- Job: the main frame of a 200 g quadcopter; it carries four motors, the boards, the upper deck and a camera cage. 300 a year.
- Datum: craft centre, x forward, y left, in mm.
- Motors at (±47, ±64): base 13 across, four M2 threads on a 9 circle (other makes up to 12). A 4 mm clip and the shaft's end turn below the base. Each pulls up with 4.5 N.
- Deck spacers, M2, at (26, ±12.4) and (-46.5, ±9.4).
- Board screws, M2, on both axes, 18.03 from the centre. Spare M2 patterns, 25.5 and 20 square, about x 0 and x -25.5.
- Two upright side plates, 2.5 thick, inner faces at y ±7. Each has a tab 5.2 long about x 41, to be held without play along x, and a second tab from x 50.5 forward.
- Three 1.4 mm wires lie on each arm under tape.
- Aerials stand close by. Cost matters more than the last bit of stiffness.
- Crashes land on the arm ends.

One flat piece carries everything, so there are no arm joints to work loose. I take 4 mm phenolic laminate: it is cheap, insulates the boards and does not shield the aerials. Carbon would be much stiffer.

The arms taper from about 10.5 mm at the root to 7 at the waist. Thrust loads them most at a spare screw hole in the root: 4.5 x 61.6 = 277 N mm on the 10.4 mm of width left there gives 10 MPa. The pads are 13.6 wide, for the 13 mm base. Their slots take motor circles of 9 to 12, and a 5.2 mm hole clears the turning clip. Each pointed tip reaches 16 mm past the motor's axis and meets obstacles before the motor does.

The plate is drilled, routed and chamfered in one set-up, so only the upper outer edge is chamfered, where the tape bends over it. The tab slots are 5.16 long, 0.04 tight, with corners relieved at 0.8 radius so that square tabs go home. Windows between the holes save mass.

The part in build123d (millimetres):

```python
"""Bottom plate."""

import math
from build123d import *

MOTOR_X, MOTOR_Y = 47, 64
ARM = math.hypot(MOTOR_X, MOTOR_Y)
ARM_ANGLE = math.degrees(math.atan2(MOTOR_Y, MOTOR_X))
M2_CLEAR = 2.2
BOTTOM_T = 4
SIDE_T = 2.5
EDGE = 0.5  # chamfer round the bottom plate
RELIEF_R, TAB_L, TAB_PLAY = 0.8, 5.2, 0.1
TAB_PUSH = 0.04
FRONT_POST, REAR_POST = (26, 12.4), (-46.5, 9.4)
POSTS = [(x, s * y) for x, y in (FRONT_POST, REAR_POST) for s in (1, -1)]
CAGE_W = 14
SIDE_Y = (CAGE_W + SIDE_T) / 2
FOOT_TAB_X = 41
NOSE_TAB_X = 50.5
BOARD_HOLES, SMALL_HOLES, REAR_BAY_X = 25.5, 20, -25.5  # standard board patterns
STUD_R = BOARD_HOLES / math.sqrt(2)
STUDS = [(STUD_R, 0), (0, STUD_R), (-STUD_R, 0), (0, -STUD_R)]
SHAFT_CLEAR, MOTOR_CIRCLE, MOTOR_CIRCLE_MAX = 5.2, 9, 12
ARM_WAIST = (47, 3.7, 60)
ARM_EDGE = [ARM_WAIST, (63, 3.5, 12), (70, 6.8, 5), (88.3, 6.8, 3)]
ARM_TIP = (96.8, 0, 2)
TIP_WINDOW = [(85.2, 0, 0.9), (88, 3.7, 0.9), (92.6, 0, 0.9), (88, -3.7, 0.9)]
NOSE = [(56.5, 0, 4), (55, 5.6, 1), (53.6, SIDE_Y - SIDE_T / 2 - TAB_PLAY, 0), (NOSE_TAB_X - 1, SIDE_Y - SIDE_T / 2 - TAB_PLAY, RELIEF_R), (NOSE_TAB_X - 1, SIDE_Y + SIDE_T / 2 + TAB_PLAY, RELIEF_R),
        (53.2, SIDE_Y + SIDE_T / 2 + TAB_PLAY, 0), (51.5, 12.2, 1), (32, 12.2, 4), (27.5, 14.9, 2), (17.8, 14.9, 1.5)]
FLANK = [(6.2, 17.6, 1.2), (3.6, 17.6, 1), (2, 21, 2), (-2, 21, 2), (-3.6, 17.6, 1), (-6.2, 17.6, 1.2)]
TAIL = [(-16.9, 13.8, 1.5), (-35, 13.8, 2), (-38.6, 16, 2.5), (-49.6, 10.2, 2.4), (-48.4, 5.5, 2), (-48.4, 0, 0)]
LATTICE_MID = [[(7.8, 0), (12, 5.6), (14.9, 0), (12, -5.6)], [(21.6, 0), (27, 7.4), (32.4, 0), (27, -7.4)], [(45.5, 4.9), (53.5, 0), (45.5, -4.9)],
               [(-7.8, 0), (-12, -5.6), (-14.9, 0), (-12, 5.6)], [(-27.5, 0), (-34, -6.4), (-34, 6.4)]]
LATTICE_SIDE = [[(14.2, 7.4), (17.4, 11.4), (19.4, 10.4), (19.4, 3.3), (16.4, 3.3)], [(31, 6.2), (43, 5), (43, 1.1), (34.6, 1.1)], [(-3.6, 14.6), (-0.9, 9), (0.9, 9), (3.6, 14.6)],
                [(-17.6, 4.2), (-20, 11), (-33, 11), (-33, 8.8), (-25, 1.2), (-21.5, 1.2)], [(-36.6, 1.2), (-36.6, 7), (-41, 9.8), (-44, 5.5), (-44, 1.2)]]
WINDOW_R = 0.9


def turned(x, y, angle):
    a = math.radians(angle)
    return x * math.cos(a) - y * math.sin(a), x * math.sin(a) + y * math.cos(a)


def rounded(corners, radius=0):
    """A face through corners (x, y) or (x, y, radius)."""
    with BuildSketch(mode=Mode.PRIVATE) as sketch:
        with BuildLine():
            FilletPolyline(*[c[:2] for c in corners], radius=[c[2] if len(c) > 2 else radius for c in corners], close=True)
        make_face()
    face = sketch.sketch.face()
    return face if face.normal_at().Z > 0 else -face


def both_sides(half):
    """The whole outline from its left half, which starts and ends on the middle line."""
    return half + [(x, -y, r) for x, y, r in half[-2:0:-1]]


def flipped(corners):
    return [(c[0], -c[1], *c[2:]) for c in corners]


def tab_slot(length):
    """The slot for a side plate's tab, its corners relieved for the cutter."""
    width, inset = SIDE_T + 2 * TAB_PLAY, RELIEF_R * math.sqrt(2)
    with BuildSketch(mode=Mode.PRIVATE) as sketch:
        Rectangle(length, width)
        with GridLocations(length - inset + 0.1, width - inset + 0.1, 2, 2):
            Circle(RELIEF_R)
    return sketch.sketch


def arm_outline(angle):
    side = [(r, -w, c) for r, w, c in ARM_EDGE] + [ARM_TIP] + ARM_EDGE[::-1]
    return [(*turned(r, w, angle), c) for r, w, c in side]


def bottom_holes():
    """All M2 holes: spacers, board studs and the spare board patterns."""
    spare = {(x + s * side / 2, t * side / 2) for x in (0, REAR_BAY_X) for side in (BOARD_HOLES, SMALL_HOLES) for s in (1, -1) for t in (1, -1)}
    return POSTS + STUDS + sorted(spare)


arms = [Rot(0, 0, a) for a in (ARM_ANGLE, 180 - ARM_ANGLE, 180 + ARM_ANGLE, -ARM_ANGLE)]
half = NOSE + arm_outline(ARM_ANGLE) + FLANK + arm_outline(180 - ARM_ANGLE) + TAIL
with BuildPart() as plate:
    with BuildSketch():
        add(rounded(both_sides(half)))
    extrude(amount=BOTTOM_T)
    chamfer(plate.faces().sort_by(Axis.Z)[-1].edges(), EDGE)
    with BuildSketch():
        for window in LATTICE_MID + LATTICE_SIDE + [flipped(w) for w in LATTICE_SIDE]:
            add(rounded(window, WINDOW_R))
        with Locations((FOOT_TAB_X, SIDE_Y), (FOOT_TAB_X, -SIDE_Y)):
            add(tab_slot(TAB_L - TAB_PUSH))
        with Locations(*bottom_holes()):
            Circle(M2_CLEAR / 2)
        with Locations(*arms):
            add(rounded(TIP_WINDOW))
            with Locations((ARM, 0)):
                Circle(SHAFT_CLEAR / 2)
                with PolarLocations((MOTOR_CIRCLE + MOTOR_CIRCLE_MAX) / 4, 4, 45):  # M2 motor patterns of 9 to 12
                    SlotCenterToCenter((MOTOR_CIRCLE_MAX - MOTOR_CIRCLE) / 2, M2_CLEAR)
    extrude(amount=BOTTOM_T, mode=Mode.SUBTRACT)

result = plate.part
```
